A folding leg is locked by two of these, back to back in one sleeve across the leg, with a spring pushing them apart. Measure from the inner face of the bracket's cheek. The sleeve has a 10 mm reamed bore and starts 0.4 mm inside that face; the opposite cheek is 27.4 mm away. The cheek is 3 mm thick. Its 8.5 mm hole is parallel for the first 1.5 mm and then opens into a conical finger recess; a second hole, for the folded leg, is 9.5 mm. The spring is 6 mm in diameter, 23.4 mm long when fitted and 10.5 mm when solid. In use a fingertip presses the part in until the leg can turn. Locked, it may carry 2.06 kN crosswise. It is greased but lives outdoors, and 80,000 are needed yearly.

The part is a stepped pin. Its 8.4 mm nose enters the cheek, and its 9.92 mm shank slides in the sleeve. The step between them is wider than either hole, so it rests inside the cheek and keeps the button in.

The shank is 9 mm long, of which 8.6 mm is guided, so a crosswise load can cock it by only about half a degree. The nose bears on the parallel part of the hole with 2,060 / (8.4 × 1.5) = 164 MPa.

The nose stands out 4.2 mm, but only its first 2.2 mm is parallel. Beyond that a 60-degree flank and a 2.5 mm tip radius let the cheek ride over it once the finger has pushed it into the recess.

A pocket, 6.6 mm wide and 7 mm deep, seats the spring. Pushed fully in, the two buttons meet with the spring still 14 mm long, so its coils never close.

It is cold headed from C10C, which suits 80,000 a year, and zinc plated.

CAD program (CadQuery, mm):

```python
"""Lock button. Its nose points to -z and its step lies on z = 0."""

from math import cos, radians, sin, tan
import cadquery as cq

SLEEVE_BORE = 10
JOURNAL_D = SLEEVE_BORE - 0.08  # the shank runs greased in the sleeve
OPEN_HOLE = 8.5
BUTTON_D = OPEN_HOLE - 0.1
BUTTON_L, BUTTON_SHANK = 4.2, 9  # the step between nose and shank rests inside the cheek
RAMP, RAMP_R = 60, 2.5  # the tip's flank against the axis, and its radius
POCKET_D, POCKET_L = 6.6, 7


def button_profile():
    """Half of a button's section, with its step on y = 0."""
    apex = BUTTON_L + RAMP_R / sin(radians(RAMP)) - RAMP_R
    tip_y = RAMP_R - BUTTON_L  # centre of the tip's radius
    turn = radians(90 - RAMP)  # the arc's sweep from the axis to the flank
    return (
        cq.Workplane("XZ")
        .moveTo(0, -BUTTON_L)
        .threePointArc(
            (RAMP_R * sin(turn / 2), tip_y - RAMP_R * cos(turn / 2)),
            (RAMP_R * sin(turn), tip_y - RAMP_R * cos(turn)),
        )
        .lineTo(BUTTON_D / 2, BUTTON_D / 2 / tan(radians(RAMP)) - apex)
        .lineTo(BUTTON_D / 2, 0)
        .lineTo(JOURNAL_D / 2, 0)
        .lineTo(JOURNAL_D / 2, BUTTON_SHANK)
        .lineTo(POCKET_D / 2, BUTTON_SHANK)
        .lineTo(POCKET_D / 2, BUTTON_SHANK - POCKET_L)
        .lineTo(0, BUTTON_SHANK - POCKET_L)
        .close()
    )


result = button_profile().revolve(360, (0, 0, 0), (0, 1, 0))
```
